- Holds two snips blades together as their hinge, without play.
- Datum: z = 0, where the blades touch.
- Blade above: turns on the bolt in a 9 mm bore; 15 mm spot face at z = +6.
- Blade below: does not turn on it. Bored 8.95 mm down to z = −5, then tapped M8 × 1 to z = −12, where a 4 mm thin nut locks the bolt.
- Cut sheet slides past at z = +10 and must not catch.
- The bolt must be held still while the nut is tightened, and must go in 0.5 mm further when the faces wear.
- Load: 6 kN across the bolt at z = 0.
- 20,000 a year, in rain and dew.

Sheet passes over the head, so the head is low, rounded and has no drive: 13 mm across and 3.2 mm high, ending at z = 9.2. The drive goes in the other end, a 4 mm hexagon socket 3 mm deep. The bolt is 23.5 mm long, so its tip stands 1.5 mm out of the nut, where a key reaches it.

The shank is ground to 8.92 mm, which gives 0.08 mm of play in the turning blade and 0.03 mm in the fixed one. It runs 9.5 mm from the head, 3.5 mm of that in the lower blade. The load therefore crosses a full section, 6000 / 62.5 = 96 MPa in shear, and not the thread. The thread starts 0.5 mm above the tapped hole, which is the wear allowance.

I use 42CrMo4, headed, hardened, ground and blackened, because one blade rubs on it at every stroke.

The part in FreeCAD (millimetres):

```python
"""Main bolt, head up. Here z = 0 is the underside of the head, which is z = +6 in the brief."""

import math

import FreeCAD as App
import Part
from FreeCAD import Vector

BOSS_T = 7
MAIN_HOLE = 9
SEAT_DEPTH = 1
PILOT_DEPTH = 5
MAIN_HEAD_D, MAIN_HEAD_H = 13, 3.2  # screwed in until the head bears, without play, then locked by the jam nut
MAIN_THREAD, MAIN_L, MAIN_D = (8, 1), 23.5, MAIN_HOLE - 0.08  # M8 x 1 and a ground shank
TAKE_UP = 0.5  # the main bolt can be drawn in this much further as the blades wear
MAIN_GRIP = BOSS_T - SEAT_DEPTH + PILOT_DEPTH - MAIN_THREAD[1] - TAKE_UP
KEY, KEY_DEPTH = 4, 3  # a hexagon key holds the main bolt by its tip while the jam nut is tightened
TIP_CHAMFER = 0.5


def bolt(head_d, head_h, shank_d, grip, thread, pitch, length):
    """A bolt: its head, a plain shank, and a thread that stops one pitch short of it."""
    core = thread - 0.65 * pitch
    neck = grip + pitch
    profile = [
        (0, head_h),
        (head_d / 2, head_h),
        (head_d / 2, 0),
        (shank_d / 2, 0),
        (shank_d / 2, -grip),
        (core / 2, -grip),
        (core / 2, -neck),
        (thread / 2, -neck),
        (thread / 2, TIP_CHAMFER - length),
        (thread / 2 - TIP_CHAMFER, -length),
        (0, -length),
    ]
    points = [Vector(x, 0, z) for x, z in profile]
    face = Part.Face(Part.makePolygon(points + points[:1]))
    return face.revolve(Vector(0, 0, 0), Vector(0, 0, 1), 360)


key_radius = KEY / math.cos(math.pi / 6) / 2
corners = [
    Vector(key_radius * math.cos(i * math.pi / 3), key_radius * math.sin(i * math.pi / 3), -MAIN_L)
    for i in range(6)
]
key_socket = Part.Face(Part.makePolygon(corners + corners[:1])).extrude(Vector(0, 0, KEY_DEPTH))

main_bolt = bolt(MAIN_HEAD_D, MAIN_HEAD_H, MAIN_D, MAIN_GRIP, *MAIN_THREAD, MAIN_L)
head_rim = [e for e in main_bolt.Edges if e.BoundBox.ZMin > MAIN_HEAD_H - 0.01]
result = main_bolt.makeFillet(1.8, head_rim).cut(key_socket)
Part.show(result)
```
